When a child forces a joint of this toy robot, a worm wheel must slip on this pinion at 8 N mm instead of breaking. Both turn on a 2 mm steel pin between bosses at z = ±7.05: the worm wheel has a 6.7 mm bore, its top at z = 1.1, and three sprung pads at 120°, 3.6 mm wide and 2.8 mm from the axis, at z = −7.5 to −5.8, which may give way by 0.4 mm. The pinion drives a 30-tooth wheel of module 0.5, shifted −0.3, on a centre distance of 10 mm, which lies at z = 4.6 to 6.6 in some gearboxes and at 2.0 to 4.0 in others; where it lies high, its own pinion reaches down to z = 1.9 over the worm wheel, which must not rise against it. The gears run in grease, and 700,000 pinions are needed a year.

One acetal moulding does three jobs along its length: it drives, carries the worm wheel and slips.

The 10 teeth, of module 0.5 and shifted by +0.3, run from z = 1.6 to 6.9. They meet the next wheel at either height, so one pinion suits every gearbox. Slip limits the tooth force to 8 / 2.5 = 3.2 N.

Below lies a round journal of 6.55 mm, on which the worm wheel turns with 0.15 mm of play. Its lower end is a hexagon, 6.4 mm across the corners. The flats lie 2.77 mm from the axis and the corners 3.2 mm, so each pad is lifted by the permitted 0.4 mm as a corner passes. Three pads sit on alternate flats and the load stays balanced. A chamfer guides it in between the pads.

A collar of 7.8 mm, only 0.4 mm thick, lies 0.1 mm over the worm wheel and holds it down. The bore narrows to 2.1 mm where its two core pins meet.

The part in FreeCAD (millimetres):

```python
"""Clutch pinion."""

import math
import FreeCAD as App
import Part
from FreeCAD import Vector

Z = Vector(0, 0, 1)
CORE_DRAFT = 0.55
PLAY = 0.15  # beside what is trapped in a moulding, and across what runs in one


def tan(degrees):
    return math.tan(math.radians(degrees))


def polar(r, degrees, z=0):
    return Vector(r * math.cos(math.radians(degrees)), r * math.sin(math.radians(degrees)), z)


def terrace(corner_r, levels):
    """A loft of one hexagon through levels (height, inset)."""
    wires = []
    for h, inset in levels:
        r = corner_r - inset / math.cos(math.radians(30))
        wires.append(Part.makePolygon([polar(r, 30 + 60 * k, h) for k in range(6)] + [polar(r, 30, h)]))
    return Part.makeLoft(wires, True, True)


def post(d, h0, h1, draft=0.0):
    """A round post or hole, d across at h0. It narrows toward h1 by draft; a negative draft widens it."""
    base, axis, height = Z * h0, Z * math.copysign(1, h1 - h0), abs(h1 - h0)
    if not draft:
        return Part.makeCylinder(d / 2, height, base, axis)
    return Part.makeCone(d / 2, d / 2 - height * tan(draft), height, base, axis)


def bore(d, mouth, end):
    """A cored hole, d across at its end, that widens toward its mouth."""
    return post(d, end, mouth, -CORE_DRAFT)


PINION = (0.5, 10, 0.3)  # module, count, shift
THINNED = 0.07  # off each gear tooth, for backlash
GEAR_BORE = 2.1
CLUTCH_CAM, CLUTCH_BORE = 6.4, 6.7  # across the corners of the pinion's hexagon; the wheel's bore
CLUTCH_Z = (-7.5, -5.8, 0.1)  # the fingers' tips, the top of their pads, their root
CLUTCH_COLLAR = (7.8, 1.2)  # the pinion's collar keeps the wheel down, clear of the next pinion: its diameter and underside
PINION_Z = (-6.9, 1.6, 6.9)  # the pinion's hexagon ends below the wheel


def toothed(teeth, z):
    """The face of an involute gear, 20 degrees, with a tooth on +x."""
    module, count, shift = teeth
    pitch = module * count / 2
    base, root = pitch * math.cos(math.radians(20)), pitch - module * (1.25 - shift)
    tip = pitch + module * (shift + (0.8 if count < 17 else 1))

    def half_angle(r):
        pressure = math.acos(min(base / r, 1))
        thick = module * (math.pi / 2 + 2 * shift * tan(20)) - THINNED
        return math.degrees(thick / (2 * pitch) + tan(20) - math.radians(20) - math.tan(pressure) + pressure)

    low = max(base, root)
    radii = [root, low + 0.4 * (tip - low), tip]
    edges = []
    for k in range(count):
        rising, falling, next_one = [[polar(r, 360 * (k + n) / count + hand * half_angle(r), z) for r in radii]
                                     for n, hand in ((0, -1), (0, 1), (1, -1))]
        edges += [Part.Arc(*rising).toShape(), Part.LineSegment(rising[2], falling[2]).toShape(),
                  Part.Arc(*falling[::-1]).toShape(), Part.LineSegment(falling[0], next_one[0]).toShape()]
    return Part.Face(Part.Wire(edges))


def make_clutch_pinion():
    (end, step, top), (collar_d, collar), shoulder = PINION_Z, CLUTCH_COLLAR, CLUTCH_Z[1] + 0.4
    pinion = toothed(PINION, step).extrude(Z * (top - step))
    pinion = pinion.fuse(post(collar_d, step, collar))
    pinion = pinion.fuse(post(CLUTCH_BORE - PLAY, collar, shoulder, CORE_DRAFT))
    pinion = pinion.fuse(terrace(CLUTCH_CAM / 2, [(shoulder, 0), (end + 0.3, 0), (end, 0.3)]))
    for mouth in (end - 1, top + 1):
        pinion = pinion.cut(bore(GEAR_BORE, mouth, step))
    return pinion.removeSplitter()


result = make_clutch_pinion()
Part.show(result)
```
